Please design the skin panel for the right rear flank of a round floor robot, 50,000 a year. Datum: floor under the body's centre, x forward, y left, z up.

The outer skin is a cone of radius 173 at z 67, widening 0.6° downward. The white top shell ends at z 67; behind its edge is a recess of radius 171.85, up to z 68.9, which ends at x -14.7; ahead of that the shell is solid. The chassis rim has radius 169.8 as far forward as x -15.3; ahead of that, the chassis and a tongue that hangs from the shell stay within radius 164.3. Its ledge faces down at z 21.5, with pilots for two 2.9 mm screws at radius 163, 101° and 112° from the front. The bumper's edge comes back to x -9.7 when pushed and rocked. A removable tank has its side at y -122 and a foot reaching z 18.5 below you.

The far flank shows five horizontal lines, 95 × 3 mm at 6 mm pitch, centred at x -68, z 44.5. Repeat them here, closed to dust. Expect knocks from furniture and feet.

The panel is a visible shell that must close three seams and take knocks, so I mould it in white PC-ABS, tough and matched to the top shell.

The wall is 3.1 mm thick at the foot and 2.1 mm at the top; this taper lets the core draw. A lip about 1 mm thick rises 1.7 mm into the shell's recess and locates the top edge without screws. At the bottom a 2.5 mm flange turns inward under the chassis ledge and takes both screws from below, out of sight. It starts at z 19, 0.5 mm above the tank's foot.

The front edge stands at x -12.1, 2.4 mm clear of the bumper at its furthest. A return, 3 mm thick at the foot and 2 mm at the top, stiffens that edge and hides the wall's end. The five lines are grooves 0.9 mm deep, which leaves at least 1.4 mm of closed wall. They face sideways, across the mould's opening, so one slide forms them.

The model, in CadQuery:

```python
"""Right panel."""

import math
import cadquery as cq

TALL = 0.6  # degrees of draft on tall faces
WALL = 2.2
CLEAR = 3.3
BODY_R = 173
SEAM_Z = 67
SKIRT_Z = 19
RING_R, FLANGE_R = 158, 164
PANEL_X = -12.5
GROOVES, GROOVE_PITCH, GROOVE_X, GROOVE_Z, GROOVE_L, GROOVE_W = 5, 6, -68, 44.5, 95, 3
BIN_SIDE = 122
LEDGE_Z = 21.5
PANEL_SCREW_R, PANEL_ANGLES = 163, (101, 112)


def slope(angle):
    return math.tan(math.radians(angle))


def polar(r, angle):
    return r * math.cos(math.radians(angle)), r * math.sin(math.radians(angle))


def wall_r(z):
    """The body's outer radius at a height: it widens downward by the draft."""
    return BODY_R + (SEAM_Z - z) * slope(TALL)


def revolved(*corners):
    """A profile of (radius, z) turned about the Z axis."""
    return cq.Workplane("XZ").polyline(corners).close().revolve(360, (0, 0, 0), (0, 1, 0))


def span(x0, x1, y0, y1, z):
    """A rectangle between two x and two y, at a height."""
    return (
        cq.Workplane("XY", origin=(0, 0, z))
        .moveTo((x0 + x1) / 2, (y0 + y1) / 2)
        .rect(abs(x1 - x0), abs(y1 - y0))
    )


PANEL_INSIDE = [(BODY_R - 2.6, LEDGE_Z), (BODY_R - 2.1, SEAM_Z + 1.7)]
side = -1

seam, top = SEAM_Z - 0.3, PANEL_INSIDE[1][1]
panel = revolved(
    (RING_R, SKIRT_Z),
    (wall_r(SKIRT_Z), SKIRT_Z),
    (wall_r(seam), seam),
    (BODY_R - 1.15, seam),
    (BODY_R - 1.2, top),
    *PANEL_INSIDE[::-1],
    (RING_R, LEDGE_Z),
)

# return at the gap
height = seam - SKIRT_Z
inset = height * slope(TALL)
gap_return = revolved(
    (FLANGE_R + 0.4, SKIRT_Z),
    (BODY_R - 1, SKIRT_Z),
    (BODY_R - 1 - inset, seam),
    (FLANGE_R + 0.4 + inset, seam),
).intersect(span(PANEL_X - 2.6, PANEL_X + 5, 0, side * 200, SKIRT_Z).extrude(height, taper=TALL))

sector = span(-200, PANEL_X + 0.4, side * (BIN_SIDE + 0.3), side * 200, SKIRT_Z).extrude(
    top + 1 - SKIRT_Z, taper=TALL
)
panel = panel.union(gap_return).intersect(sector)
panel = panel.cut(span(PANEL_X - WALL - 0.3, 0, 0, side * 200, seam).extrude(top - seam))

grooves = (
    cq.Workplane("XZ", origin=(0, side * 120, 0))
    .center(GROOVE_X, GROOVE_Z)
    .rarray(1, GROOVE_PITCH, 1, GROOVES)
    .slot2D(GROOVE_L, GROOVE_W)
    .extrude(60)
    .cut(
        revolved(
            (0, SKIRT_Z),
            (wall_r(SKIRT_Z) - 0.9, SKIRT_Z),
            (wall_r(SEAM_Z) - 0.9, SEAM_Z),
            (0, SEAM_Z),
        )
    )
)
panel = panel.cut(grooves)

screw_holes = (
    cq.Workplane("XY", origin=(0, 0, SKIRT_Z))
    .pushPoints([polar(PANEL_SCREW_R, side * angle) for angle in PANEL_ANGLES])
    .circle(CLEAR / 2)
    .extrude(LEDGE_Z - SKIRT_Z)
)
panel = panel.cut(screw_holes)

result = panel
```
